- Links a cargo case's metal frame to one of four flat strips that hang it under a drone.
- Below: a bar 25 wide and 6 thick, with 5.5 holes 21 to each side of the middle, along the bar. Under the two rear lugs the bar's ends meet, with a gap of 12 between them, and the lug joins them.
- Above: an upright strip, 25 x 4, whose mid-plane stands over the bar's centre line. It has 6.3 holes for M6 bolts, 14 and 32 above the bar.
- The case must not swing on this joint.
- Pull: 33 kg on four strips, times three at a hard touchdown. The rear two hang nearer to the load's middle and take 56% of it: 271 N each.
- Outdoors; 12,000 a year.

The strip has to hang over the bar's centre line, or its pull would twist the bar. So the lug's upright stands to one side, with its clamping face 2 from the middle, half the strip's thickness. That face must be square to the foot. The casting therefore takes all its draft on the back, where the upright thins from 6.5 to 5.6, and the die draws slightly aslant.

It is die-cast in A380, which suits 12,000 a year. The two M6 holes, 18 apart, are drilled to 6.1; two bolts stop the swing that one would allow.

The foot is 22 x 56 and 4 thick, inside the bar's width, with two cast holes for M5 bolts. The upright narrows from 31 at the foot to 16 at the top. At the upper hole 271 N / 77 mm² = 3.5 MPa, plus at most 18 from bending.

The feet of the rear lugs bear more, since they join the bar's ends by one bolt each. The bar turns down 122 behind the lug's middle, and 243 N pulls on it there. If the foam carries nothing, that is 29.6 N m, less 12.6 that the corner holds: 17 N m at the joint. Each bolt is 15 from its bar's end, so it takes 17 N m / 15 mm = 1.13 kN. The upright begins 6.2 from the bolt, and there the foot sees 1.13 kN x 6.2 mm / 59 mm³ = 119 MPa. A380 yields at about 160.

The model, in OpenSCAD:

```openscad
// Hanger lug.

$fn = 96;
eps = 0.01;

HOOP_W = 25;
HANGER_T = 4;
HANGER_EYE = 14;
LUG_BOLT = 21;
HANGER_PITCH = 18;
SIDES = [1, -1];

LUG_BASE = 4;
LUG_CHEEK = 6.5;
LUG_DRAFT = 0.6;
LUG_EYES = [HANGER_EYE, HANGER_EYE + HANGER_PITCH];

face = -HANGER_T / 2;
top = LUG_EYES[1] + 9;

// A block with rounded corners, which narrows by its draft toward the top.
module drafted(length, width, height, draft, r) {
    hull()
        for (x = [-1, 1], y = [-1, 1])
            translate([x * (length / 2 - r), y * (width / 2 - r), 0])
                cylinder(h = height, r1 = r, r2 = r - height * tan(draft));
}

// A round cutter through a plate on z = 0, which narrows by its draft.
module drafted_hole(d, height, draft) {
    translate([0, 0, -eps])
        cylinder(
            h = height + 2 * eps,
            r1 = d / 2 + eps * tan(draft),
            r2 = d / 2 - (height + eps) * tan(draft)
        );
}

module cheek() {
    intersection() {
        rotate([90, 0, 0])
            linear_extrude(40, center = true)
                polygon([
                    [face, 1],
                    [face, top],
                    [face - LUG_CHEEK + top * tan(2 * LUG_DRAFT), top],
                    [face - LUG_CHEEK, 1]
                ]);
        rotate([90, 0, 90])
            linear_extrude(20, center = true)
                polygon([[-15.5, 0], [15.5, 0], [8, top], [-8, top]]);
    }
}

// The hanger is clamped to the upright's +x face, which is square to the foot:
// the die draws aslant by its draft.
module cast_hanger_lug() {
    difference() {
        union() {
            cheek();
            drafted(HOOP_W - 3, 2 * LUG_BOLT + 14, LUG_BASE, 2, 4);
        }
        for (s = SIDES)
            translate([0, s * LUG_BOLT, 0])
                drafted_hole(5.8, LUG_BASE, 2);
    }
}

module hanger_lug() {
    difference() {
        cast_hanger_lug();
        for (z = LUG_EYES)
            translate([face + 1, 0, z])
                rotate([0, -90, 0])
                    cylinder(h = LUG_CHEEK + 2, d = 6.1);
    }
}

hanger_lug();
```
